- Keeps a battery from shifting inside a toy quadcopter that flips and crashes.
- Datum: the underside of the battery's connector socket, which hangs from the circuit board. That face measures 7.95 × 7.6 mm.
- The battery's top face lies 2.0 mm below it: a soft pouch, 20 × 32 mm, 7.2 g, resting on 1 mm foam underneath.
- Motor leads run beside the socket, so nothing should spread beyond its face.
- The battery is laid in while the craft is upside down, and must stay put until the cover goes on.
- No hard point may press into the pouch.
- 200,000 a year.

The gap varies with the pouch's thickness, so the filler has to be springy. Soft foam, 3 mm thick in a 2 mm gap, is squeezed by a third. It keeps pressing on a slightly thin cell and does not crush a thick one.

Cut to 7 × 7 mm, it stays inside the socket's face all round and leaves the leads their room. It presses on 48 mm² of pouch and holds the socket's hard edges off it. The corners are rounded by 1 mm.

Adhesive on both faces holds the pad to the socket and the cell to the pad, so the cell stays where it is laid until the cover closes. A flat shape from sheet needs only a cutting die.

The part in FreeCAD (millimetres):

```python
"""Cell pad, drawn upside down: z = 0 is the socket's underside, and z points to the battery."""

import FreeCAD as App
import Part
from FreeCAD import Vector

PAD_SIZE, PAD_R = (7.0, 7.0, 3.0), 1.0  # squeezed by a third between the cell and its socket
size = PAD_SIZE
r = PAD_R

solid = Part.makeBox(size[0], size[1], size[2], Vector(-size[0] / 2, -size[1] / 2, 0))
upright = [e for e in solid.Edges if e.BoundBox.ZLength > size[2] / 2]
solid = solid.makeFillet(r, upright)

result = solid
Part.show(result)
```
